To deliver 100 ml of acid, solvent or buffer in a 93 mm stroke, a bottle-top pump needs a plunger that seals in a honed borosilicate cylinder of 37 mm bore without any ring, also after steam at 121 °C. At rest its lower end stands on a PTFE floor (height 0); the cylinder ends at 145.5 mm, a fixed ring round the plunger at 148.8 mm, and a plastic collet takes hold between 154.5 and 166.5 mm, with inward beads of 2 mm radius that reach 0.4 mm in at 157.5 mm. It carries 30 N from the hand and up to 0.5 bar on its end, the whole pump may weigh only 700 g, and 8,000 are made a year.

The fit must survive 121 °C. A PTFE-faced plunger would grow 37 × 0.00012 × 100 = 0.44 mm and press on the glass. Borosilicate expands with its cylinder, so the side is ground to 36.98 mm and the liquid film in the 0.02 mm play does the sealing.

It is a tube closed flat in the flame, annealed and ground. A solid rod would weigh 1,074 × 166.5 × 0.00223 = 399 g, more than half the pump's limit. The wall and end are 2.4 mm thick, with rounded corners at the closed end. At 0.5 bar the end sees about 0.75 × 0.05 × 16.1² / 2.4² = 1.7 N/mm².

The length of 166.5 mm brings the top out of the cylinder far enough for the collet to clear the fixed ring by 5.7 mm. A round groove, 0.4 mm deep and 9 mm below the top, takes the collet's beads and leaves 2 mm of wall. The ground taper at the top lets the beads ride on.

CAD program (OpenSCAD, mm):

```openscad
// Piston.

$fn = 96;

FLOOR_Z = 262.5;
BORE = 37;
GLASS_LEAD = [0.35, 1.2];  // taper ground on the piston's top: deep, long
PISTON_D = BORE - 0.02;  // ground to suit its cylinder
PISTON_WALL = 2.4;
PISTON_TOP = 429;
WAIST_DOWN = 9;
WAIST_R = 2;
WAIST_DEEP = 0.4;

r = PISTON_D / 2;
h = PISTON_TOP - FLOOR_Z;

function arc(centre, radius, from, to, steps = 24) =
    [for (i = [0 : steps])
        let (a = from + (to - from) * i / steps)
        centre + radius * [cos(a), sin(a)]];

// The section of the ring that forms the round groove under the piston's top.
module waist(top) {
    translate([PISTON_D / 2 - WAIST_DEEP + WAIST_R, top - WAIST_DOWN])
        circle(r = WAIST_R);
}

module half() {
    polygon(concat(
        [[0, 0]],
        arc([r - PISTON_WALL, PISTON_WALL], PISTON_WALL, -90, 0),
        [
            [r, h - GLASS_LEAD[1]],
            [r - GLASS_LEAD[0], h],
            [r - PISTON_WALL, h]
        ],
        arc([r - 2 * PISTON_WALL, 2 * PISTON_WALL], PISTON_WALL, 0, -90),
        [[0, PISTON_WALL]]
    ));
}

module piston() {
    rotate_extrude()
        difference() {
            half();
            waist(h);
        }
}

piston();
```
